On each side of a six-wheeled delivery robot, an arm joins a drive wheel to the caster behind it and swings on the chassis, so that both stay on the floor. From the motor's axis (x forward, z up), it pivots at x -110, z -22 on two bushes 18 mm outside with 1 mm flanges, between cheeks 30.2 mm apart; a cap with four M5 screws, 28 x 15 mm apart, clamps the motor's 17 mm shaft from below on flats 14 mm apart; the caster's plate lies on top at z 29.5 with four M5 screws, 20 x 14 mm apart about x -167; and a 12 mm stop post at x 55 has rubber faces at z -10.5 and 24.5, for 3.8 degrees of swing down and 5.2 up. The tyre, 41 mm outboard, brings up to 600 N on a bump; 400 arms are needed a year, without money for tooling.

Bore, shaft seat and caster face must stay true to each other, and a casting tool is ruled out, so I mill the arm from 6061-T6 plate. It is 28 mm wide, which with two flanges leaves 0.2 mm between the cheeks. It is symmetrical about its middle plane, so one piece serves left and right.

The clamp face lies 0.5 mm above the motor's axis, so the cap's screws pull on the shaft's flats before the faces can meet.

The nose is 9 mm thick. Between rubber faces 35 mm apart it has 26 mm of play, and 165 mm from the pivot that is the 11 mm down and 15 mm up of the required swing. A 14 mm open slot lets it straddle the post.

Bending peaks at the pivot, at 600 N x 110 mm = 66 N m. Even the tail's root, about 20 mm thick, would see only 35 MPa under all of it, so stiffness and room for the joints set the size.

The model, in FreeCAD:

```python
"""Rocker. Origin on the motor's axis. The cap screws draw the shaft's upper flat against the seat."""

import math

import FreeCAD as App
import Part
from FreeCAD import Vector

PITCH = {3: 0.5, 4: 0.7, 5: 0.8, 6: 1}
PAN_Z = 112
WHEEL_D = 165
AXLE_Z = WHEEL_D / 2
SHAFT_FLATS = 14
ROCKER_W = 28
LEAD_IN = 0.5
PIVOT_X = -110
PIVOT_DROP = 22
PIVOT_BOSS = 16
BUSH_D = 18
CAP_SCREWS = (28, 15)
CAP_THREAD, CAP_DRILL = 11, 14
CLAMP_GAP, SEAT_W = 1, 17.2
STOP_X = 55
STOP_SLOT = 14
NOSE_X, NOSE_TOP, NOSE_SLOT_X = STOP_X + 13, 9.5, STOP_X - 2
TAIL_FRONT, TAIL_REAR, TAIL_TOP, TAIL_T, TAIL_SCREWS = -148, -186, PAN_Z - AXLE_Z, 9, (20, 14)  # the caster swivels under the tail
ROCKER = [(NOSE_X, CLAMP_GAP / 2), (NOSE_X, NOSE_TOP), (40, NOSE_TOP, 10), (22, 19, 10), (-22, 23.5, 10), (-95, -3, 20), (-134, 1, 10),
          (TAIL_FRONT, TAIL_TOP), (TAIL_REAR, TAIL_TOP), (TAIL_REAR, TAIL_TOP - TAIL_T), (-163, TAIL_TOP - TAIL_T, 9), (-160, -3, 10),
          (-122, -PIVOT_DROP - PIVOT_BOSS, 10), (-88, -PIVOT_DROP - PIVOT_BOSS, 20), (-28, CLAMP_GAP / 2, 10)]
UP = Vector(0, 0, 1)
DOWN = Vector(0, 0, -1)
SIDES = (-1, 1)  # right, left


def grid(across, along, x=0, y=0):
    """The four corners of a hole pattern."""
    return [(x + i * across / 2, y + j * along / 2) for i in SIDES for j in SIDES]


TAIL_TAPPED = grid(*TAIL_SCREWS, (TAIL_FRONT + TAIL_REAR) / 2)


def outline(points, y):
    """A closed outline, upright at y; a third number rounds that corner."""
    corners = [Vector(p[0], y, p[1]) for p in points]
    bends = []
    for i, p in enumerate(points):
        corner = corners[i]
        if len(p) == 2:
            bends.append([corner])
            continue
        radius = p[2]
        back = (corners[i - 1] - corner).normalize()
        ahead = (corners[(i + 1) % len(corners)] - corner).normalize()
        half = back.getAngle(ahead) / 2
        reach = radius / math.tan(half)
        inward = (back + ahead).normalize()
        bends.append([corner + back * reach,
                      corner + inward * (radius / math.sin(half) - radius),
                      corner + ahead * reach])
    edges = []
    for i, bend in enumerate(bends):
        edges.append(Part.LineSegment(bends[i - 1][-1], bend[0]).toShape())
        if len(bend) == 3:
            edges.append(Part.Arc(*bend).toShape())
    return Part.Face(Part.Wire(edges))


def blind_thread(part, points, size, thread, drilled, z, inward):
    """Cuts tapped holes into the face at height z."""
    for x, y in points:
        start = Vector(x, y, z)
        part = part.cut(Part.makeCylinder(size / 2, thread, start, inward))
        part = part.cut(Part.makeCylinder((size - PITCH[size]) / 2, drilled, start, inward))
    return part


rocker = outline(ROCKER, -ROCKER_W / 2).extrude(Vector(0, ROCKER_W, 0))
rocker = rocker.cut(Part.makeCylinder(BUSH_D / 2, 2 * ROCKER_W, Vector(PIVOT_X, -ROCKER_W, -PIVOT_DROP), Vector(0, 1, 0)))
rocker = rocker.makeChamfer(LEAD_IN, [e for e in rocker.Edges if len(e.Vertexes) == 1])
rocker = rocker.cut(Part.makeBox(SEAT_W, ROCKER_W, SHAFT_FLATS, Vector(-SEAT_W / 2, -ROCKER_W / 2, -SHAFT_FLATS / 2)))

# the stop's slot, open at the nose
rocker = rocker.cut(Part.makeBox(2 * (NOSE_X - NOSE_SLOT_X), STOP_SLOT, TAIL_TOP, Vector(NOSE_SLOT_X, -STOP_SLOT / 2, 0)))
rocker = rocker.cut(Part.makeCylinder(STOP_SLOT / 2, TAIL_TOP, Vector(NOSE_SLOT_X, 0, 0)))

rocker = blind_thread(rocker, grid(*CAP_SCREWS), 5, CAP_THREAD, CAP_DRILL, CLAMP_GAP / 2, UP)
rocker = blind_thread(rocker, TAIL_TAPPED, 5, CAP_THREAD, CAP_DRILL, TAIL_TOP, DOWN)

result = rocker
Part.show(result)
```
